- Closes the front end of a sealed pump motor, and carries its bearing and shaft seal. Works under 3.5 m of water.
- Datum: the can's end face, z = 0, with z outward.
- Can: 70 mm outside, bore 68 mm, with a lead-in 2.2 mm long. From z = -7 inward a shoulder narrows the bore to 66 mm. The joint takes a 64 × 2 O-ring.
- Shaft 8 mm. A 608 bearing (22 mm outside, 7 mm wide) lies from z = -4.5 to 2.5, with a wave washer of 1 mm fitted height outside it.
- Seal: 8 × 19 × 7 mm, outside the bearing and true to it.
- Four M4 tie rods pass at 41 mm radius, at 45 degrees to the axes. They also hold a propeller's ring, which must sit at z = 33.
- The propeller draws 4.5 l/s in from all sides, between the cap and that ring.
- 20,000 a year.

Glass-filled PBT takes up little water and stays stiff, so the seats keep their size. Moulding gives the whole shape in one shot, but not bores good enough for a bearing and a seal. Those are moulded 0.3 mm small in radius and then bored from the inside in one setting, which keeps them true to each other.

The bearing's bore ends at z = 3.5, where the wave washer rests. The 19 mm seal bore follows up to z = 11.3 and starts with a 30 degree lead-in. The hub is 27.6 mm across round the bearing and steps in to 24.6 mm round the seal.

The spigot centres the cap with 67.8 mm in the can's bore, then steps down to 64.8 mm, which squeezes the O-ring by 0.4 mm. The step is open toward the motor; there the can's shoulder, 0.2 mm past the spigot's end, keeps the water from pushing the ring off.

Water presses on the cap with about 125 N at full depth. A 3 mm flange takes this, stiffened by four gussets from hub to posts. The posts are 9 mm thick at the tip and carry the propeller's ring at z = 33. Between them the sides stay open for the water.

CAD program (FreeCAD, mm):

```python
"""Motor cap. z = 0 lies on the can's end. stock is what the moulding leaves in the bores."""

import FreeCAD as App
import Part
from FreeCAD import Vector
from math import acos, atan2, cos, degrees, radians, sin, tan

DRAFT = 0.6  # degrees, on ribs, bosses and bores
LEAN = tan(radians(DRAFT))
SMALL_PILOT = 2.8
SMALL_BOSS = 7.2
CAN_D = 70
CAN_WALL = 1
CAP_R, CAP_T, CAP_HUB_R, CAP_HUB_Z, POST_Z, ROD_R = 38, 3, 13.8, 13.5, 33, 41
ROD_D = 4
ORING_CORD = 2
ORING_SQUEEZE = 0.4
SPIGOT_STEP = -4.4
SPIGOT_END = -6.8
ORING_SEAT_R = CAN_D / 2 - CAN_WALL - ORING_CORD + ORING_SQUEEZE
BEARING, BEARING_FLOOR, BEARING_MOUTH = (8, 22, 7), 3.5, -5  # 608
SEAL, SEAL_FLOOR, SEAL_LEAD = (8, 19, 7), 11.3, 0.8  # radial shaft seal 8 x 19 x 7, with a lead-in of 30 degrees
LEAD_D = 7.4
LEAD_R = 41
CORE_R = 22
CORE_X = 3
TROUGH_W = 12
TROUGH_Z = 29
TERMINAL_D = 1.8
BOARD_Z = -10
BOARD_SCREW = (17, -14)
Z_AXIS = Vector(0, 0, 1)


def polygon(points):
    return Part.makePolygon(points + points[:1])


def turned(profile):
    """A profile of (r, z) corners revolved about Z."""
    face = Part.Face(polygon([Vector(r, 0, z) for r, z in profile]))
    return face.revolve(Vector(0, 0, 0), Z_AXIS, 360)


def lofted(*wires):
    return Part.makeLoft(list(wires), True, True)


def rod(r, start, end):
    way = Vector(*end) - Vector(*start)
    return Part.makeCylinder(r, way.Length, Vector(*start), way)


def post(r, tip, root, x=0, y=0):
    """A round boss or core pin: radius r at its tip, drafted toward its root."""
    return turned([(0, tip), (r, tip), (r + LEAN * abs(root - tip), root), (0, root)]).translated(Vector(x, y, 0))


def oblong(x0, x1, y0, y1, z, corner=0):
    if not corner:
        return polygon([Vector(x0, y0, z), Vector(x1, y0, z), Vector(x1, y1, z), Vector(x0, y1, z)])
    centres = [(x1 - corner, y1 - corner), (x0 + corner, y1 - corner), (x0 + corner, y0 + corner), (x1 - corner, y0 + corner)]
    arcs = [Part.makeCircle(corner, Vector(x, y, z), Z_AXIS, 90 * k, 90 * k + 90) for k, (x, y) in enumerate(centres)]
    edges = []
    for arc, following in zip(arcs, arcs[1:] + arcs[:1]):
        edges += [arc, Part.makeLine(arc.Vertexes[-1].Point, following.Vertexes[0].Point)]
    return Part.Wire(edges)


def rib(x0, x1, y0, y1, tip, root, corner=0):
    """A rib, pad or pocket: the given size at its tip, drafted toward its root."""
    g = LEAN * abs(root - tip)
    return lofted(oblong(x0, x1, y0, y1, tip, corner), oblong(x0 - g, x1 + g, y0 - g, y1 + g, root, corner and corner + g))


def polar(r, angle):
    return r * cos(radians(angle)), r * sin(radians(angle))


RODS = [polar(ROD_R, 45 + 90 * k) for k in range(4)]


def cap_bore(stock):
    bearing, seal = BEARING[1] / 2 - stock, SEAL[1] / 2 - stock
    mouth, lead = (0, 0) if stock else (0.5, SEAL_LEAD * tan(radians(30)))
    return turned([(0, -12), (bearing + mouth, -12), (bearing + mouth, BEARING_MOUTH), (bearing, BEARING_MOUTH + 0.5), (bearing - stock / 3, BEARING_FLOOR),
                   (seal + lead, BEARING_FLOOR), (seal - stock / 30, BEARING_FLOOR + SEAL_LEAD), (seal - stock / 3, SEAL_FLOOR), (6, SEAL_FLOOR), (6, 20), (0, 20)])


def trough(grow, low):
    """The potting trough of the motor's rear cap, where the cable enters. The front cap has none."""
    return rib(-TROUGH_W / 2 - grow, TROUGH_W / 2 + grow, CORE_R - 4.5 - grow, LEAD_R + TROUGH_W / 2 + grow, *((TROUGH_Z, low) if grow else (low, TROUGH_Z)), 3 + grow)


def flange_outline(z, inset):
    """The disc with an ear round each rod, filleted where they meet, and drawn in by inset."""
    ear, fillet = 6, 2
    reach = CAP_R + fillet  # from the axis to the fillets' centres
    a = degrees(acos((reach**2 + ROD_R**2 - (ear + fillet)**2) / (2 * reach * ROD_R)))
    x, y = polar(reach, a)
    b = degrees(atan2(y, x - ROD_R))  # half the ear's arc
    edges = []
    for k in range(4):
        t = 45 + 90 * k
        edges += [
            Part.makeCircle(fillet + inset, Vector(*polar(reach, t - a), z), Z_AXIS, t - b + 180, t - a + 180),
            Part.makeCircle(ear - inset, Vector(*RODS[k], z), Z_AXIS, t - b, t + b),
            Part.makeCircle(fillet + inset, Vector(*polar(reach, t + a), z), Z_AXIS, t + a + 180, t + b + 180),
            Part.makeCircle(CAP_R - inset, Vector(0, 0, z), Z_AXIS, t + a, t + 90 - a),
        ]
    return Part.Wire(edges)


cable = False
stock = 0.0

register, seat = CAN_D / 2 - CAN_WALL - 0.1, ORING_SEAT_R
flange = lofted(flange_outline(0, 0), flange_outline(CAP_T, CAP_T * tan(radians(1))))
spigot = turned([(seat - 2.6, 0), (register, 0), (register, SPIGOT_STEP), (seat, SPIGOT_STEP), (seat, SPIGOT_END + 0.4), (seat - 0.4, SPIGOT_END), (seat - 2.4, SPIGOT_END)])
hub = turned([(0, BEARING_MOUTH), (CAP_HUB_R, BEARING_MOUTH), (CAP_HUB_R + 0.1, 0), (CAP_HUB_R + 0.1, 5), (CAP_HUB_R - 1.4, 7), (CAP_HUB_R - 1.5, CAP_HUB_Z - 1.5), (CAP_HUB_R - 3, CAP_HUB_Z), (0, CAP_HUB_Z)])
posts = [post(4.5, POST_Z, CAP_T, x, y) for x, y in RODS]
gusset = rib(CAP_HUB_R - 2.5, ROD_R - 3.5, -0.9, 0.9, 11.8, CAP_T - 1)
gussets = [gusset.rotated(Vector(0, 0, 0), Z_AXIS, 45 + 90 * k) for k in range(4)]
cap = flange.multiFuse([spigot, hub] + posts + gussets).removeSplitter()
if cable:
    cap = cap.fuse(trough(2, 0)).removeSplitter()
    cap = cap.cut(trough(0, CAP_T))
    cap = cap.cut(rod(LEAD_D / 2 + 0.1, (0, LEAD_R, -1), (0, LEAD_R, 4)))
    for s in (-1, 1):
        cap = cap.cut(rod(TERMINAL_D / 2 - 0.025, (s * CORE_X, CORE_R, -1), (s * CORE_X, CORE_R, 4)))
    for s in (-1, 1):
        cap = cap.fuse(post(SMALL_BOSS / 2, BOARD_Z, 1, s * BOARD_SCREW[0], BOARD_SCREW[1])).removeSplitter()
        cap = cap.cut(post(SMALL_PILOT / 2, -0.5, BOARD_Z - 1, s * BOARD_SCREW[0], BOARD_SCREW[1]))
for x, y in RODS:
    cap = cap.cut(post(ROD_D / 2 + 0.2, POST_Z + 1, -1, x, y))
cap = cap.cut(cap_bore(stock))

result = cap.removeSplitter()
Part.show(result)
```
